A robot's turret must not turn past its cables' limit. This piece hangs from the turret and meets a fixed screw head on the base.

Heights are from the shoulder axis, distances out from the turning axis.
- Mounting face: upright's outer side, 67 mm out. Two M6 threads at ±31, height -53.7.
- On the same face sits a reducer flange of Ø107, centred on the shoulder axis.
- Turret plate from -73 to -85, with a 25 mm wide notch from 63 mm out.
- Screw head: Ø10, 69 mm out, from -94 to -88, on the side opposite the upright at mid-travel.
- The turret must swing freely 165° each way.
- A stalled drive, 34 N m, may leave no set.
- A crash of 8 J may spoil the piece, but must pass less than 150 N m into the arm.
- Quick to replace. 200 a year, plus spares.

It works as a fuse: stiff enough for a stall, soft enough to bend in a crash. That asks for a ductile metal with a known yield point, so I laser-cut it from 10 mm S235 and leave it soft.

The neck is 5.5 mm wide. A stall presses with 34 / 0.070 = 490 N, 23 mm below the root. That is 11.2 N m on 50 mm³, or 222 MPa, just under the 235 MPa yield. From about 54 N m the neck bends fully and absorbs the crash, well below 150 N m. The notch leaves it 9.75 mm a side to do so.

The narrow neck also saves travel: with half the screw head it takes up 7.75 mm, so contact comes at 173.5°. R4 corners ease the root. The yoke above curves round the reducer flange with 0.5 mm to spare, and two screws release it.

CAD program (CadQuery, mm):

```python
"""Stop finger. The origin is on the shoulder axis, with Y up; z = 10 lies on the upright, 67 mm out, and z = 0 faces outward."""

import math
import cadquery as cq


def polar(r, angle, about=(0, 0)):
    return about[0] + r * math.cos(math.radians(angle)), about[1] + r * math.sin(math.radians(angle))


CLEARANCE = {6: 6.6}
SHOULDER_Z = 175
EDGE = 1  # radius of the tip's corners
LEAD = 0.5
FAR_GEAR_FLANGE = 107  # size 25
FINGER_T, FINGER_W, FINGER_ROOT_R, FINGER_ROOT, FINGER_TIP = 10, 5.5, 4, 112 - SHOULDER_Z, 82.5 - SHOULDER_Z
FINGER_PCD, FINGER_SCREWS_AT, FINGER_BOSS_R = 124, (240, 300), 7.5
FINGER_HOLES = [polar(FINGER_PCD / 2, a) for a in FINGER_SCREWS_AT]


def belt(*corners):
    """The outline that is drawn taut round circles (x, y, r), anticlockwise; r < 0 is a hollow corner."""
    runs = []
    for (xa, ya, ra), (xb, yb, rb) in zip(corners, corners[1:] + corners[:1]):
        out = math.degrees(math.atan2(yb - ya, xb - xa) - math.acos((ra - rb) / math.hypot(xb - xa, yb - ya)))
        runs.append((polar(ra, out, (xa, ya)), polar(rb, out, (xb, yb))))
    outline = cq.Workplane("XY").moveTo(*runs[0][0])
    for (_, b), (c, _) in zip(runs, runs[1:] + runs[:1]):
        outline = outline.lineTo(*b).tangentArcPoint(c, relative=False)
    return outline.close()


def stop_finger_outline():
    """A yoke under the far reducer's flange, and the finger that hangs from it."""
    tip = lambda s: (s * (FINGER_W / 2 - EDGE), FINGER_TIP + EDGE, EDGE)
    root = lambda s: (s * (FINGER_W / 2 + FINGER_ROOT_R), FINGER_ROOT - FINGER_ROOT_R, -FINGER_ROOT_R)
    rear, front = [(x, y, FINGER_BOSS_R) for x, y in FINGER_HOLES]
    return belt(tip(-1), tip(1), root(1), front, (0, 0, -FAR_GEAR_FLANGE / 2 - LEAD), rear, root(-1))


result = (
    stop_finger_outline()
    .pushPoints(FINGER_HOLES)
    .circle(CLEARANCE[6] / 2)
    .extrude(FINGER_T)
)
```
